The end of a mower's axle and its retaining ring sit in a hole in the middle of the wheel. This part covers them, keeps grass out and is the face of the wheel that buyers see.

Datum: the flat outer face of the wheel's disc, on the axle's line.
- The tyre's rubber lip surrounds the disc. It has an inner radius of 91.2 mm, and under it, right on the disc, runs a groove of radius 92.3, 1.8 mm high.
- The disc has three holes, 6.9 mm wide at the mouth and 10 long, at 62 mm radius and evenly spaced. They run right through, to the wheel's open inner side.
- The cap must not turn on the wheel, and has to come off without unscrewing anything.
- The bumper's side is 35 mm outside the datum; stay within it.
- Kicks, stones, sun, wet grass.
- 30,000 a year, unpainted.

With a groove in soft rubber already there, the cap needs no clips of its own. A plain bead round its edge, 92 mm in radius and 1.8 high, snaps under the lip. Just above the bead the edge has a radius of 90.9 mm, so the lip centres the cap within about 0.3 mm.

PP takes kicks without cracking and is moulded in its final black. It has to be an impact-modified grade with a UV stabiliser, for plain PP turns brittle in frost and sun. The face is a shallow dome, 11 mm high in the middle, with a wall of 2.4 mm, and 1.4 mm under the ring's groove. It stays well inside the bumper's side. Three recesses and a ring round the centre shape the face.

Three hollow pegs enter the wheel's holes by 8 mm and keep the cap from turning. They are 6.2 mm thick at the disc, so 0.7 mm of play absorbs the shrinkage of both mouldings, and the lip alone does the centring. The pegs stand between the recesses, where the dome is high enough to root them.

The edge gives a blade no hold, so the cap is pushed off from behind: a blunt 5 mm rod, put through the wheel's holes from its inner side, bears on the pegs' ends.

The part in CadQuery (millimetres):

```python
"""Wheel cap."""

import math
import cadquery as cq

DRAFT = 1
CAP_R = 91
CAP_BEAD = 1
CAP_BEAD_H = 1.8
CAP_TURN = 100
CAP_PEG = 6.2
CAP_PEG_R = 62
CAP_RECESS = (38, 81.5, 17, 43)  # from and to, half its inner side, half its angle at the rim


def slope(degrees):
    return math.tan(math.radians(degrees))


def peg(x, y, z0, z1, d, draft=DRAFT):
    """An upright round of diameter d at z0, that narrows by its draft toward z1."""
    high = abs(z1 - z0)
    return cq.Solid.makeCone(
        d / 2, d / 2 - high * slope(draft), high, cq.Vector(x, y, z0), cq.Vector(0, 0, z1 - z0)
    )


def turned(profile):
    """A profile (radius, z) turned about z."""
    return cq.Workplane("XZ").polyline(profile).close().revolve(360, (0, 0), (0, 1))


def turned_by(radius, degrees):
    a = math.radians(degrees)
    return (radius * math.cos(a), radius * math.sin(a))


def cap_form(inset=0):
    """The cap's domed face with its three recesses; its origin lies on the wheel's disc."""
    foot = -1 if inset else 0
    form = (
        cq.Workplane("XZ")
        .moveTo(0, 11 - inset)
        .threePointArc((45, 9.9 - inset), (CAP_R - 0.4 - inset, 6.4 - inset))
        .lineTo(CAP_R - inset, foot)
        .lineTo(0, foot)
        .close()
        .revolve(360, (0, 0), (0, 1))
    )
    (inner, outer, flat, tip), wires = CAP_RECESS, []
    for z, grow in ((2.8 - inset, inset * 0.6), (13, 4 + inset * 1.1)):
        tips = [turned_by(outer + grow, side * (tip + grow * 1.3)) for side in (-1, 1)]
        corners = [(inner - grow, side * (flat + grow * 0.4)) for side in (1, -1)]
        wire = (
            cq.Workplane("XY", origin=(0, 0, z))
            .moveTo(*tips[0])
            .threePointArc((outer + grow, 0), tips[1])
            .lineTo(*corners[0])
            .lineTo(*corners[1])
            .close()
            .val()
        )
        inner_corners = sorted(wire.Vertices(), key=lambda v: v.X)[:2]
        wires.append(wire.fillet2D(16 + grow, inner_corners))
    recess = cq.Workplane(obj=cq.Solid.makeLoft(wires, True))
    for k in range(3):
        form = form.cut(recess.rotate((0, 0, 0), (0, 0, 1), CAP_TURN + 120 * k))
    return form


pegs = [turned_by(CAP_PEG_R, CAP_TURN + 60 + 120 * k) for k in range(3)]
part = cap_form().union(cq.Workplane(obj=peg(0, 0, 0, CAP_BEAD_H, 2 * (CAP_R + CAP_BEAD))))
part = part.cut(cap_form(2.4))
part = part.cut(turned([(23.5, 12), (24, 9.7), (26, 9.7), (26.5, 12)]))  # ring round the centre
for x, y in pegs:  # pegs keep it from turning
    part = part.union(cq.Workplane(obj=peg(x, y, 7.5, -8, CAP_PEG + 15 * slope(DRAFT))))
for x, y in pegs:
    part = part.cut(cq.Workplane(obj=peg(x, y, -9, 6, 3)))

result = part
```
